- Holds a servo lead against the outside of a moving robot arm, so that it cannot snag.
- The lead is flat: three 1 mm wires side by side, 3.2 mm wide. It must slide lengthwise, and may run straight along the arm or turn a right angle under the guide.
- The arm's face has four 1.7 mm holes, 4.2 mm deep, at (±4, ±4.2) from the guide's centre. They suit M2 thread-forming screws.
- Owners remove the guide with a screwdriver whenever they rebuild the arm.
- Forces are only those of a slack lead; the arm moves at up to 300°/s.
- 12,000 a year.

A lead that may go straight or turn needs openings on all four sides, so the guide is an X on four legs. The legs stand on the arm's holes and hold the X 2 mm off the face, twice the lead's thickness, which lets it slide. The narrowest way between legs is about 4 mm, enough for the 3.2 mm lead.

One screw is quicker to undo than four. It passes the thickest leg, 5.3 mm across, and two 1.6 mm pegs on the neighbouring legs stop the guide turning. The fourth leg simply rests on the arm. The screw head sits in a well level with the underside of the X, so an M2×6 gets 4 mm of thread and nothing stands proud.

Unfilled nylon is tough and smooth against the wires. The X is 1.2 mm thick, and legs and pegs all draw from one mould half.

The model, in build123d:

```python
"""Cable guide."""

import math
from build123d import *

DRAFT = 1.0
M2_CLEAR = 2.2
M2_WELL = 4.0
PEG_D, PEG_LENGTH = 1.6, 1.5
LEAD_IN = 0.3  # chamfer of the pegs' tips
GUIDE_LEGS = [(4.0, 4.2), (-4.0, 4.2), (-4.0, -4.2), (4.0, -4.2)]
GUIDE_GAP, GUIDE_TOP, GUIDE_BOSS = 2.0, 3.2, 5.3


def polar(radius, angle):
    return radius * math.cos(math.radians(angle)), radius * math.sin(math.radians(angle))


def turned(spot, angle):
    return tuple(Vector(spot).rotate(Axis.Z, angle))[:2]


def outline(points):
    """A closed outline through (x, y), or (x, y, corner radius)."""
    with BuildSketch() as shape:
        with BuildLine():
            Polyline(*[p[:2] for p in points], close=True)
        make_face()
        for x, y, radius in [p for p in points if len(p) == 3]:
            fillet(shape.vertices().sort_by_distance((x, y, 0))[0], radius)
    return shape.sketch


def discs(diameter, points=((0, 0),)):
    with BuildSketch() as shape:
        with Locations(*points):
            Circle(diameter / 2)
    return shape.sketch


def pad(sketch, z0, z1, draft_angle=0.0, mode=Mode.ADD):
    """Extrudes a sketch from z0 to z1; with draft it narrows toward z1."""
    solids = [Solid.extrude(Pos(0, 0, z0) * face, (0, 0, z1 - z0)) for face in sketch.faces()]
    if draft_angle:
        neutral = Plane((0, 0, z0), z_dir=(0, 0, z1 - z0))
        solids = [s.draft([f for f in s.faces() if abs(f.normal_at().Z) < 0.5], neutral, draft_angle) for s in solids]
    return add(solids, mode=mode)


def pocket(sketch, z0, z1, draft_angle=0.0):
    pad(sketch, z0, z1, draft_angle, Mode.SUBTRACT)


def holes(diameter, points, z0, z1, draft_angle=0.0):
    pocket(discs(diameter, points), z0, z1, draft_angle)


def pegs(points):
    """Locating pegs under z = 0, with chamfered tips."""
    pad(discs(PEG_D, points), 0, LEAD_IN - PEG_LENGTH)
    pad(discs(PEG_D, points), LEAD_IN - PEG_LENGTH, -PEG_LENGTH, 45)


def cross(span, width, blend):
    """Two diagonal bars with blended corners."""
    tip, corner = polar(span, 45)[0], width / math.sqrt(2)
    bar = [(corner, 0, blend), (tip + corner / 2, tip - corner / 2), (tip - corner / 2, tip + corner / 2)]
    return outline([(*turned(p[:2], a), *p[2:]) for a in (0, 90, 180, 270) for p in bar])


with BuildPart() as piece:
    pad(cross(5.8, 2.2, 2) + discs(2.8, GUIDE_LEGS[1:]) + discs(GUIDE_BOSS, GUIDE_LEGS[:1]), GUIDE_GAP, GUIDE_TOP)
    pad(discs(2.8, GUIDE_LEGS[1:]) + discs(GUIDE_BOSS, GUIDE_LEGS[:1]), GUIDE_GAP, 0, 2 * DRAFT)
    pegs(GUIDE_LEGS[1::2])
    holes(M2_CLEAR, GUIDE_LEGS[:1], 0, GUIDE_GAP)
    holes(M2_WELL - 0.3, GUIDE_LEGS[:1], GUIDE_GAP, GUIDE_TOP)

result = piece.part
```
